A drone's fixed horizontal tail panel sits about 600 mm behind the balance point, so every gram counts. It is bonded along its rear edge to a spar 640 mm long and 8 mm high, and underneath to a seat 110 mm wide. Distances are ahead of the spar's front face and sideways from the centre line. The fin's tab, 8 x 70 mm, stands in it at 55 mm. Two servo frames with 20.4 x 48 mm bodies, 8 mm deep, enter from above at 53 mm, 31 mm to each side. A carbon strip 560 x 6 x 1 mm is let in on edge from below at 100 mm. The flange of an insert, 8 mm wide and 0.8 mm high, stands up from the seat at 121 mm. Tailplane and elevator together carry up to 40 N. Yearly need: 100.

Spar and strip take the bending, so the panel only has to hold its shape and pass the air load to them. Rigid foam of 80 kg/m³ does that. The panel weighs about 49 g; at 150 kg/m³ it would be 92 g, with the extra 43 g at the worst place for balance.

It is a flat plate 8 mm thick, level with the spar, which suits routing from a sheet. The chord is 143 mm at the middle and 106 mm at the tips, with a swept leading edge rounded to 2 mm.

The servo openings are 20.6 x 49 mm and go right through. The fin's slot is 8.2 x 74 mm, which leaves room for glue and for setting the fin. The strip's groove is 1.5 mm wide and 6 mm deep from below, so the top face stays whole there. A recess 14 mm wide and 1 mm deep clears the insert's flange, and the panel lies flat on its seat.

The model, in build123d:

```python
"""Tailplane. y runs aft from the wing's leading edge, so the spar's front face is at y = 757; the underside is at z = 0."""

from build123d import *

RIGHT, LEFT = SIDES = (-1, 1)
ON_FLOOR = (Align.CENTER, Align.CENTER, Align.MIN)
PLAY = 0.2  # across the servo frames and the fin's tab, in their openings
HINGE_GAP = 1
FRAME_PLUG = (20.4, 48)
FRAME_R = 3
FRAME_HOLE = (FRAME_PLUG[0] + PLAY, FRAME_PLUG[1] + 1)
TAIL_SERVO_AT = (31, 704)
POD_CLAMP_Y, TAIL_CLAMP_Y = (150, 256), (636, 750)
CROSS_Y = (POD_CLAMP_Y[0], TAIL_CLAMP_Y[0])
TAIL_T = 8
TAIL_EDGE_R = 2
TAIL_HALF = 320
TAIL_ROOT_Y = 614
TAIL_TIP_Y = 651
ELEVATOR_Y = 768
TAIL_SPAR_W = 10
TAIL_SPAR_Y = ELEVATOR_Y - HINGE_GAP - TAIL_SPAR_W
SEAT_RECESS = (14, 1)
STRIP, STRIP_SLOT_W = (1, 6), 1.5  # a carbon strip on edge, which keeps the tailplane from twisting off at speed
TAIL_STRIP_Y, TAIL_STRIP_L = 657, 560
FIN_TAB_Y, FIN_TAB_L = 702, 70
FIN_SLOT = (TAIL_T + PLAY, FIN_TAB_L + 4)


def tailplane_outline():
    half = [(TAIL_HALF, TAIL_SPAR_Y), (TAIL_HALF, TAIL_TIP_Y), (TAIL_T, TAIL_ROOT_Y)]
    return [(-x, y) for x, y in half] + half[::-1]


with BuildPart() as plane:
    with BuildSketch():
        Polygon(*tailplane_outline(), align=None)
    extrude(amount=TAIL_T)
    fillet([e for e in plane.edges() if e.center().Y < TAIL_TIP_Y and abs(e.tangent_at(0).Z) < 0.5], TAIL_EDGE_R)
    with BuildSketch():
        with Locations(*[(side * TAIL_SERVO_AT[0], TAIL_SERVO_AT[1]) for side in SIDES]):
            RectangleRounded(*FRAME_HOLE, FRAME_R)
        with Locations((0, FIN_TAB_Y)):
            RectangleRounded(*FIN_SLOT, TAIL_EDGE_R)
    extrude(amount=TAIL_T, mode=Mode.SUBTRACT)
    with BuildSketch():
        with Locations((0, TAIL_STRIP_Y)):
            SlotCenterToCenter(TAIL_STRIP_L, STRIP_SLOT_W)
    extrude(amount=STRIP[1], mode=Mode.SUBTRACT)
    with Locations((0, CROSS_Y[1])):
        Cylinder(SEAT_RECESS[0] / 2, SEAT_RECESS[1], align=ON_FLOOR, mode=Mode.SUBTRACT)

result = plane.part
```
